We need 5,000 stator cores a year for a four-pole, three-phase 50 Hz motor of 0.75 kW that drives conveyors. The core surrounds a rotor 69.4 mm across and 95 mm long with an air gap of 0.3 mm, and takes a winding with two slots per pole and phase and 102 wires of 0.65 mm in each slot. Outside is an aluminium frame with a 110 mm bore and a step that stops the core's front end; a 3 mm pin stands 1.8 mm into the bore, 69.5 mm behind the step, and the core must not turn under 10 Nm even when the motor is hot.

Four poles, three phases and two slots for each make 24 slots. The field alternates at 50 Hz, so the core is a stack of 190 stamped and interlocked sheets of 0.5 mm electrical steel, which keeps eddy currents small.

The slots widen outward, so the teeth stay about 4 mm wide over their whole length and no part of them saturates early. A pole covers six teeth. With a sine-shaped field, each half of its flux needs 6 x 4 x 2/pi / 2 = 7.6 mm of back iron, and there is 8.2 mm everywhere but at the pin's groove. Each slot has about 71 mm2 under its wedge for 34 mm2 of copper. The 2.4 mm mouth lets the wires in.

The outside is 110.1 mm, so the frame grips it when shrunk on. Hot aluminium loosens, and then the pin holds in a groove 3.2 mm wide. The groove lies behind a tooth, where it narrows the flux path least. Even there only 6.4 mm of iron is left between its corner and the nearest slot, 1.2 mm less than the flux needs. When the back iron's peak flux passes, this neck runs 7.6 / 6.4 = 1.19 times as dense as the teeth, so it saturates first and raises the no-load current. There is one such neck on each side of the groove. Both are short and the ring has no others, so we accept them, but the no-load current of the first motors must be measured to see what they cost.

The part in FreeCAD (millimetres):

```python
"""Stator core."""

import FreeCAD as App
import Part
from FreeCAD import Vector

STATOR_PIN_OUTER = 3
FRAME_BORE = 110
CORE_L = 95
STATOR_BORE = 70
SHRINK_FIT = 0.1
PIN_IN = 1.8
PIN_PLAY = 0.2
SLOTS = 24
SLOT = [(35.8, -2.7), (46.8, -4.1), (46.8, 4.1), (35.8, 2.7)]
SLOT_MOUTH = 2.4

ORIGIN = Vector(0, 0, 0)
Z = Vector(0, 0, 1)


def round_upright_edges(shape, radius):
    edges = [e for e in shape.Edges if e.BoundBox.ZLength > CORE_L / 2]
    return shape.makeFillet(radius, edges)


# One slot with its mouth, on +x
points = [Vector(x, y, 0) for x, y in SLOT]
outline = Part.makePolygon(points + points[:1])
slot = round_upright_edges(Part.Face(outline).extrude(Vector(0, 0, CORE_L)), 1)
mouth = Part.makeBox(4, SLOT_MOUTH, CORE_L, Vector(STATOR_BORE / 2 - 2, -SLOT_MOUTH / 2, 0))
slot = slot.fuse(mouth)
slots = [slot.rotated(ORIGIN, Z, (i + 0.5) * 360 / SLOTS) for i in range(SLOTS)]

# Notch for the stator pin
pin_w = STATOR_PIN_OUTER + PIN_PLAY
pin_h = 2 * (PIN_IN + PIN_PLAY)
notch = Part.makeBox(pin_w, pin_h, CORE_L, Vector(-pin_w / 2, FRAME_BORE / 2 - pin_h / 2, 0))
notch = round_upright_edges(notch, 0.3)

# The cylinder seams are turned into the notch and a slot mouth, where they are cut away
body = Part.makeCylinder((FRAME_BORE + SHRINK_FIT) / 2, CORE_L).rotated(ORIGIN, Z, 90)
bore = Part.makeCylinder(STATOR_BORE / 2, CORE_L).rotated(ORIGIN, Z, 180 / SLOTS)
core = body.cut(bore).cut(notch).cut(slots)

result = core.removeSplitter()
Part.show(result)
```
